A robot's track wheel turns on a fixed hollow shaft, 130 mm outside and 106 mm inside, whose open end must be closed against grit. Taking the shaft's end face as datum, the wheel bearing's inner ring (130 to 135.6 mm in diameter) lies flush with it and has to be held against 1 kN outward, while the outer ring, from 135.7 mm, turns; a motor ends 5 mm inside, and the turning wheel plate stands 11 mm outside within a diameter of 102 mm and 13 mm beyond that. The end face has six M6 threads on a 118 mm circle, and 80 pieces are needed yearly.

One disc can both close the shaft and hold the bearing. It is turned from 6061 in one piece, then drilled in a jig for six M6 screws.

The rim is 134 mm across. It covers 2 mm of the inner ring all round, about 830 mm², so 1 kN presses with only 1.2 MPa, and it stays 0.8 mm clear of the turning outer ring.

A spigot of 105.94 mm enters the 106 mm bore and centres the lid, so the narrow overlap is even. It is 2 mm deep, which leaves 3 mm to the motor.

The flange is 6 mm thick. An M6 head adds another 6 mm and ends 12 mm from the shaft, 1 mm short of the wheel plate at that diameter. A thicker flange would use up that gap.

The part in CadQuery (millimetres):

```python
"""Can lid; the can is the hollow shaft. Z runs outward along the shaft, whose end face lies at z = 196."""

import cadquery as cq

CLEAR = {2: 2.4, 3: 3.4, 4: 4.5, 5: 5.5, 6: 6.6, 8: 9, 10: 11}
PLAY = 0.06
LEAD = 0.5  # lead-in chamfer
SEAL_134_BORE = 134
CAN_Y = (94, 196)
CAN_BORE = 106

end = CAN_Y[1]
lid = (
    cq.Workplane("XY", origin=(0, 0, end - 2))
    .circle((CAN_BORE - PLAY) / 2)
    .extrude(2)
    .faces("<Z")
    .edges()
    .chamfer(LEAD)
    .faces(">Z")
    .workplane()
    .circle(SEAL_134_BORE / 2)
    .extrude(6)
    .faces(">Z")
    .edges()
    .chamfer(LEAD)
    .faces(">Z")
    .workplane()
    .polarArray(118 / 2, 30, 360, 6)
    .hole(CLEAR[6])
)

result = lid
```
